Needed: 10,000 a year of the leg under each rear motor of a small quadcopter that lands on beaches and jetties.

Measure from the seat in the motor pod, downward on the motor's axis.

- The pod has a round recess, 30.8 mm across and 3 mm deep below the seat. Two bosses with 1.6 mm pilot holes end at the seat, 11.8 mm either side of the axis; narrow rests lie on the line square to them.
- Four motor screw heads, 5.7 mm across and centred 8 and 9.5 mm from the axis, end 0.35 mm above the seat.
- The ground is 72 mm below the seat. A rubber foot takes up the last 2.5 mm; its 4 mm stem rises 1.8 mm to a 4.8 mm barb, which must snap into the leg.
- Load: 20 N sideways at the ground.
- Salt spray, sand and sun.
- Keep it light.

The side load bends the leg most at its top, so the leg is a hollow cone: 19 mm across under the flange and 11.3 mm at the foot. Under the flange 20 N x 69 mm = 1,380 N mm acts on a section modulus of about 275 mm³, which is 5 MPa. That is low for PC-ABS, so the wall can be thin, about 1.1 mm. The bore is open at the top and narrows downward, so a plain core draws out of it.

A 30.6 mm flange, 3 mm thick, fills the pod's recess with 0.1 mm to spare all round. Two 2.2 mm holes take the screws. Pockets 1.4 mm deep lighten the flange between the lands that meet the pod's bosses and rests.

At the bottom a 1.8 mm floor with a 4 mm hole grips the rubber foot. It is thicker than the wall, so a slight sink mark may show there.

The model, in CadQuery:

```python
"""Rear leg."""

from math import radians, tan
import cadquery as cq

DRAFT = 1
RIB = 1.2
ROOT_R = 0.6
SMALL_CLEAR = 2.2
REAR_ARM_Z = 70.5
LEG_SEAT, LEG_SCREW_R = 1.5, 11.8
FLANGE_D, FLANGE_T, CUP_H = 30.6, 3, 4.6
FLANGE_CORE, FLANGE_LANDS = 1.4, (3, 6)  # pockets under the motor's screws, between lands for the pod's rests and bosses
LEG_D, LEG_TAPER, LEG_WALL = 19, 3.3, 1
FOOT_H = 2.5
FOOT_STEM = 4
FOOT_GRIP = 1.8


def leg_length(arm_z):
    return arm_z + LEG_SEAT - FOOT_H


length = leg_length(REAR_ARM_Z)

top, slope = LEG_D / 2, tan(radians(LEG_TAPER))
tip = top - (length - FLANGE_T) * slope

part = (
    cq.Workplane("XZ")
    .polyline([(top - LEG_WALL, 0), (FLANGE_D / 2, 0), (FLANGE_D / 2, -FLANGE_T), (FLANGE_D / 2 - 0.05, -CUP_H), (FLANGE_D / 2 - 1.15, -CUP_H),
               (FLANGE_D / 2 - 1.25, -FLANGE_T), (top, -FLANGE_T), (tip, -length), (FOOT_STEM / 2, -length),
               (FOOT_STEM / 2, FOOT_GRIP - length), (tip - LEG_WALL, FOOT_GRIP - length)])
    .close()
    .revolve(360, (0, 0, 0), (0, 1, 0))
)
part = part.edges("<Z").edges(cq.selectors.RadiusNthSelector(-1)).fillet(0.6)
part = (
    part.edges("%CIRCLE")
    .filter(lambda e: abs(e.Center().z + FLANGE_T) < 0.1 and abs(e.radius() - top) < 0.1)
    .fillet(0.3)
)

pockets = (
    cq.Sketch()
    .circle(FLANGE_D / 2 - RIB)
    .circle(top + 0.2, mode="s")
    .rect(FLANGE_D, FLANGE_LANDS[0], mode="s")
    .rect(FLANGE_LANDS[1], FLANGE_D, mode="s")
    .vertices()
    .fillet(ROOT_R)
    .reset()
)
part = part.cut(cq.Workplane("XY").placeSketch(pockets).extrude(-FLANGE_CORE, taper=DRAFT))

screws = (
    cq.Workplane("XY")
    .pushPoints([(0, s * LEG_SCREW_R) for s in (1, -1)])
    .circle(SMALL_CLEAR / 2)
    .extrude(-FLANGE_T)
)
result = part.cut(screws)
```
